Owners change the battery of this floor robot from below, with a screwdriver. Design the door, 30,000 a year.

Datum: the floor under the robot's centre, x aft, y right, z up. The belly skin is z 12 to 14, and nothing but screw heads may hang below it. The opening is symmetrical about y = 0. Less a 0.2 mm seam, one half has corners (-46.5, 70.5), (-92, 70.5), (-97.5, 65.5), (-114.5, 65.5), (-114.5, 45.5), (-97.5, 45.5), rounded in that order by 11, 3, 2, 4, 4 and 3 mm.

Along the rear edge, x -46.3, a rim rises to z 16, with room for something 12.6 mm wide to pass up just ahead of it at y ±26. Two bosses for 2.6 mm screws end at z 14, at (-106.5, ±55.5). The pack weighs 200 g, spans x -93 to -55 and y ±66.5, and its underside belongs at z 15.2. Soft foam, 30 by 100 mm and squeezed from 2 to 1.3 mm, presses on it from above.

Two screws at the front are enough if the rear edge hooks in. The door is a 2 mm plate that fills the opening flush. Two tabs, each 12 mm wide, rise at its rear edge and reach 1.2 mm over the rim, with 0.1 mm of play above it. The owner tilts the door, puts the tabs in and swings it shut.

The pack weighs only 2 N, but the foam adds some 15 N, taking 5 kPa for a soft grade over 3000 mm². Between tabs and screws, 60 mm apart, 17 N bends the plate with at most 17 x 60 / 4 = 255 N mm. Over a section 141 mm wide and 2 mm thick that is about 3 MPa, so ABS of this thickness carries it. Two ribs, 1.2 mm high and 120 mm long, lie under the cells: they bring the pack to z 15.2 against the foam and stiffen the plate across its width.

The screw holes are counterbored 0.7 mm, which leaves 1.3 mm under the heads. It is injection moulded in one piece. The tabs need no slide, because the mould's lower half can step up past the plate's edge beneath them. For this their rear faces are flush with that edge: only 0.1 mm ahead of it, they would leave an undercut under each hook. 0.2 mm stays free to the rim.

The part in FreeCAD (millimetres):

```python
"""Battery door."""

from math import cos, tan
import FreeCAD as App
import Part
from FreeCAD import Vector

WALL = 2
BELLY = 12  # underside of the chassis
FLOOR = BELLY + WALL
CLEAR = {2.2: 2.4, 2.6: 2.9}
DOOR = ((-46.5, 70.5, 11), (-92, 70.5, 3), (-97.5, 65.5, 2), (-114.5, 65.5, 4), (-114.5, 45.5, 4), (-97.5, 45.5, 3))
DOOR_SCREW, DOOR_TAB_Y = (-106.5, 55.5), 26


def both(points):
    return [(p[0], side * p[1], *p[2:]) for p in points for side in (1, -1)]


def symmetric(half):
    return [*half, *((p[0], -p[1], *p[2:]) for p in reversed(half))]


def outline(points, z=0.0):
    """A polygon of corners (x, y, radius)."""
    spots = [Vector(p[0], p[1], z) for p in points]
    corners = []
    for k, spot in enumerate(spots):
        before = (spot - spots[k - 1]).normalize()
        after = (spots[(k + 1) % len(spots)] - spot).normalize()
        r = points[k][2]
        half = before.getAngle(after) / 2
        corners.append([spot - before * (r * tan(half)),
                        spot + (after - before).normalize() * (r * (1 / cos(half) - 1)),
                        spot + after * (r * tan(half))])
    edges = []
    for this, following in zip(corners, corners[1:] + corners[:1]):
        edges.append(Part.Arc(*this).toShape())
        edges.append(Part.LineSegment(this[-1], following[0]).toShape())
    return Part.Wire(edges)


def along_y(points, y0, y1):
    """An outline in x and z, drawn from y0 to y1."""
    corners = [Vector(x, y0, z) for x, z in points]
    return Part.Face(Part.makePolygon(corners + corners[:1])).extrude(Vector(0, y1 - y0, 0))


rear = DOOR[0][0]
door = Part.Face(outline(symmetric(DOOR), BELLY)).extrude(Vector(0, 0, WALL))
tabs = [along_y([(rear - 2, FLOOR - 0.5), (rear, FLOOR - 0.5), (rear, FLOOR + 2.1), (rear + 1.4, FLOOR + 2.1), (rear + 1.4, FLOOR + 3.3),
                 (rear - 1.9, FLOOR + 3.3)], y - 6, y + 6)
        for y in (DOOR_TAB_Y, -DOOR_TAB_Y)]  # tabs, flush with the plate's edge so that the mould needs no slide
ribs = [Part.makeBox(1.2, 120, 1.7, Vector(x - 0.6, -60, FLOOR - 0.5)) for x in (-84, -65)]  # ribs under the cells
door = door.multiFuse(tabs + ribs).removeSplitter()
for x, y in both([DOOR_SCREW]):
    door = door.cut(Part.makeCylinder(CLEAR[2.6] / 2, WALL + 2, Vector(x, y, BELLY - 1)))
    door = door.cut(Part.makeCylinder(2.7, 1 + 0.7, Vector(x, y, BELLY - 1)))

result = door
Part.show(result)
```
